Between a robot's tool flange and its small gripper sits a plate, of which 100 are needed a year. With the flange's face and axis as datum, the flange offers four M6 threads on Ø50 mm, a Ø6 dowel 25 mm from the axis, midway between two of the threads, and a Ø31.5 mm recess. A Ø31.5 post stands in that recess and must pass through the plate to centre the gripper's carrier. The carrier hangs in front on four M4 screws, on 76 × 20 mm, which reach 13 mm into the plate. A hose bracket is fixed by two M4 screws, 28 mm apart and 7.5 mm in front of the flange's face, to an end face 52 mm from the axis, a quarter turn clockwise from the dowel as seen from the gripper. Gripper and part weigh up to 5.3 kg, centred about 125 mm out, and load the plate with some 13 N m when the arm accelerates upward at 1 g. Coolant mist is present.

Strength is no issue: 13 N m over screws 35 mm apart pulls each M6 with under 200 N. The sizes come from what has to be screwed in.

The plate is 15 mm thick. That takes the 13 mm of M4 thread, and lets the M6 heads sink 6.5 mm while 8.5 mm stays under them, so the front is free for the carrier's spacers. A Ø31.5 bore goes right through for the post, and a reamed Ø6 hole beside it fixes the angle.

It is 104 mm long, which puts the end face 52 mm from the axis, and 60 mm wide, which leaves 2 mm outside the dowel hole. The corners are cut off by 10 mm.

I mill it from 6061-T6 plate. Bore, dowel hole and screw holes are cut together, so they stay true to each other; only the bracket's two threads are cut from the end. It stays bare, since 6061 resists coolant mist.

The part in CadQuery (millimetres):

```python
"""Adapter plate."""

import math
import cadquery as cq


def corners(x, y):
    return [(x, y), (-x, y), (-x, -y), (x, -y)]


PITCH = {4: 0.7}
CLEARANCE = {6: 6.6}
COUNTERBORE = {6: 11}
TOOL_DOWEL = [(0, 25)]
ADAPTER = (104, 60, 15, 10)  # length, width, thickness, corner
ADAPTER_SEAT = (31.5, 0.5)  # diameter, lead-in chamfer
ADAPTER_BOLTS_M, ADAPTER_BOLTS_GRIP = 6, 8.5
TIE_BOLTS_M = 4
BRACKET_T = 2
BRACKET_BOLTS_M, BRACKET_BOLTS_LENGTH = 4, 10

length, width, thickness, corner = ADAPTER
seat_d, lead = ADAPTER_SEAT

part = (
    cq.Workplane("XY")
    .box(length, width, thickness, centered=(True, True, False))
    .edges("|Z")
    .chamfer(corner)
    .faces(">Z")
    .workplane()
    .hole(seat_d)
    .faces(">Z")
    .edges("%CIRCLE")
    .chamfer(lead)
)

top = cq.Workplane("XY", origin=(0, 0, thickness)).plane
part = (
    part.copyWorkplane(cq.Workplane(top))
    .polarArray(25, 45, 360, 4)
    .cboreHole(CLEARANCE[ADAPTER_BOLTS_M], COUNTERBORE[ADAPTER_BOLTS_M], thickness - ADAPTER_BOLTS_GRIP)
    .copyWorkplane(cq.Workplane(top))
    .pushPoints(corners(38, 10))
    .hole(TIE_BOLTS_M)
    .copyWorkplane(cq.Workplane(top))
    .pushPoints(TOOL_DOWEL)
    .hole(6)
)

# A thread is drawn plain, at its major diameter.
pitch = PITCH[BRACKET_BOLTS_M]
drill = BRACKET_BOLTS_M - pitch
thread = math.ceil(BRACKET_BOLTS_LENGTH - BRACKET_T + 2 * pitch)
depth = math.ceil(thread + 2 * pitch)
tapped = (
    cq.Workplane("XY", origin=(length / 2, 0, 7.5))
    .polyline([
        (0.2, 0),
        (0.2, BRACKET_BOLTS_M / 2),
        (-thread, BRACKET_BOLTS_M / 2),
        (-thread, drill / 2),
        (-depth, drill / 2),
        (-depth - 0.18 * drill, 0),
    ])
    .close()
    .revolve(360, (0, 0, 0), (1, 0, 0))
)
for y in (-14, 14):
    part = part.cut(tapped.translate((0, y, 0)))

result = part
```
